- One of two handles by which two people carry a full laboratory vessel: 200 N upward on each.
- It stands at the edge of a horizontal steel plate, 10 mm thick, in two half-round notches of 10.1 mm, 82 mm apart. Datum: the plate's underside. The notches' centres lie on a line 145 mm from the vessel's axis at its middle.
- A round lid, 139 mm in radius about that axis, must lift straight up past the handle without touching. When closed, its top lies 29 mm above the datum.
- Fingers must pass under the grip, above the closed lid.
- Steam at 121 °C, wiped with ethanol; no pockets for dirt.
- 600 a year.

Solid 304 bar, 10 mm thick and bent to a U, has no open ends or seams. It is welded into the plate's notches.

The notches take a 10 mm bar, and the lid leaves hardly any room for a thicker one. The grip's inner face lies at 145 - 5 = 140 mm, so a lid lifted on its axis passes with 1 mm to spare; a 12 mm bar would touch it.

Strength is ample. Taken as a beam on two supports, the grip sees 200 x 82 / 4 = 4,100 N mm, or 42 MPa in a 10 mm bar.

The grip's centre is 61 mm above the datum, which leaves 27 mm for fingers over the lid. Between the uprights there are 72 mm.

The bends have a centre radius of 12 mm to keep the grip straight for 58 mm. That stretches the outside by about 5/12 = 42%, so the bar must be fully annealed.

The model, in CadQuery:

```python
"""Handle."""

import cadquery as cq

HANDLE_D, HANDLE_Y, HANDLE_H, HANDLE_BEND = 10, 41, 61, 12

path = (
    cq.Workplane("XZ")
    .moveTo(-HANDLE_Y, 0)
    .lineTo(-HANDLE_Y, HANDLE_H - HANDLE_BEND)
    .tangentArcPoint((-HANDLE_Y + HANDLE_BEND, HANDLE_H), relative=False)
    .lineTo(HANDLE_Y - HANDLE_BEND, HANDLE_H)
    .tangentArcPoint((HANDLE_Y, HANDLE_H - HANDLE_BEND), relative=False)
    .lineTo(HANDLE_Y, 0)
    .wire()
)

result = (
    cq.Workplane("XY", origin=(-HANDLE_Y, 0, 0))
    .circle(HANDLE_D / 2)
    .sweep(path)
)
```
